This pivot lets the caster fork of a floor robot swivel endlessly and keeps it from falling out when the robot is lifted. Measured upward from the fork's underside, the nylon fork has a Ø3.96 mm bore from 0 to 2.6 mm, in which the pivot is fixed. The chassis bore is Ø4.2 mm from 2.6 to 16.6 mm. Above it a DIN 6799 clip for a 3.2 mm groove, 0.6 mm thick, must lie with about 0.2 mm of axial play. The wheel's tread passes 2.4 mm below the fork's underside. In the worst case, a foot on the robot, the wheel carries 111 N at 6 mm from the pivot's axis. Mopping makes the surroundings damp. Yearly need: 200,000.

At 200,000 a year a headed pin wastes far less steel than one turned from bar, so I use cold-heading steel C10C, headed in one blow, with the clip's groove rolled and the surface plated against damp.

The shank is Ø4 mm, a press fit in the fork and 0.2 mm loose in the chassis. If it took the whole moment, 111 N × 6 mm = 666 N mm, its bending stress would be 666/6.28 = 106 MPa, which the steel bears.

The head is Ø7 mm and 1.4 mm thick. It stops the fork from sliding off downward and leaves at least 1 mm to the tread.

The groove starts at 16.8 mm, which gives the 0.2 mm of play. It is 0.65 mm wide for the 0.6 mm clip and Ø3.2 mm at its bottom. Beyond it, 1.15 mm of full-diameter shank backs the clip, and a short taper leads the pin into the bores.

The part in CadQuery (millimetres):

```python
"""Caster stem."""

import cadquery as cq

CASTER_ROOF = 27
CASTER_TOP = 41
CASTER_FORK = CASTER_ROOF - 2.6
CASTER_GROOVE = CASTER_TOP + 0.2 - CASTER_FORK

groove = CASTER_GROOVE
stem = (
    cq.Workplane("XZ")
    .polyline([
        (0, -1.4),
        (3.5, -1.4),
        (3.5, 0),
        (2, 0),
        (2, groove),
        (1.6, groove),
        (1.6, groove + 0.65),
        (2, groove + 0.65),
        (2, groove + 1.8),
        (1.6, groove + 2.2),
        (0, groove + 2.2),
    ])
    .close()
    .revolve(360, (0, 0, 0), (0, 1, 0))
)

result = stem
```
